Cable ducts and hose brackets are clamped on a jib's two booms, so that the booms need no holes for them. Each clamp has a carrier bar on one flank of the tube and a plain bar on the other, joined by two M8 bolts that pass above and below the tube. Design the plain bar.

Four clamps sit on a tube 200 high with 12 mm outer corners, four on one 160 high with 10 mm corners. The bolts' centres lie 4.5 mm off the tube's top and bottom, thus 209 and 169 apart. One bar for both tubes would spare the store a part number: at 40 jibs a year we need 320. The lock nuts, 13 across flats, are tightened to 2.5 N m, about 1.6 kN a bolt. Indoors.

One bar can serve both tubes if it has both pairs of holes: 9 mm, at 104.5 and 84.5 from the middle. On the smaller tube the outer pair stays empty.

The larger tube is the harder case. Its flat flank ends 88 mm from the middle, so the bolt pulls 16.5 mm beyond it: 1.6 kN × 16.5 mm = 26 N m. The bar is 20 × 10. Even if all of that reached the 11 mm of width left beside the unused hole, it would see about 145 MPa, which S235 bears.

At 230 long, the bar has 10.5 mm beyond the outer bolt's centre, and the 13 mm nut is fully seated. The ends are round, so no corner sticks out where hands guide the boom. The bars are laser-cut from plate, drilled, tumbled and powder-coated.

The part in CadQuery (millimetres):

```python
"""Strap."""

import cadquery as cq

INNER_H = 200
OUTER_H = 160
STRAP_L = 230
STRAP_W = 20
STRAP_T = 10
STRAP_BOLT_GAP = 4.5
STRAP_BOLTS = [(0, way * (high / 2 + STRAP_BOLT_GAP)) for high in (INNER_H, OUTER_H) for way in (-1, 1)]
CLEAR = {4: 4.5, 5: 5.5, 6: 6.6, 8: 9, 10: 11, 12: 13.5, 14: 15.5, 16: 17.5, 20: 22}  # ISO 273


def strap_blank():
    return cq.Workplane("XY").slot2D(STRAP_L, STRAP_W, 90)


result = (
    strap_blank()
    .extrude(STRAP_T)
    .faces(">Z")
    .workplane(origin=(0, 0, STRAP_T))
    .pushPoints(STRAP_BOLTS)
    .hole(CLEAR[8])
)
```
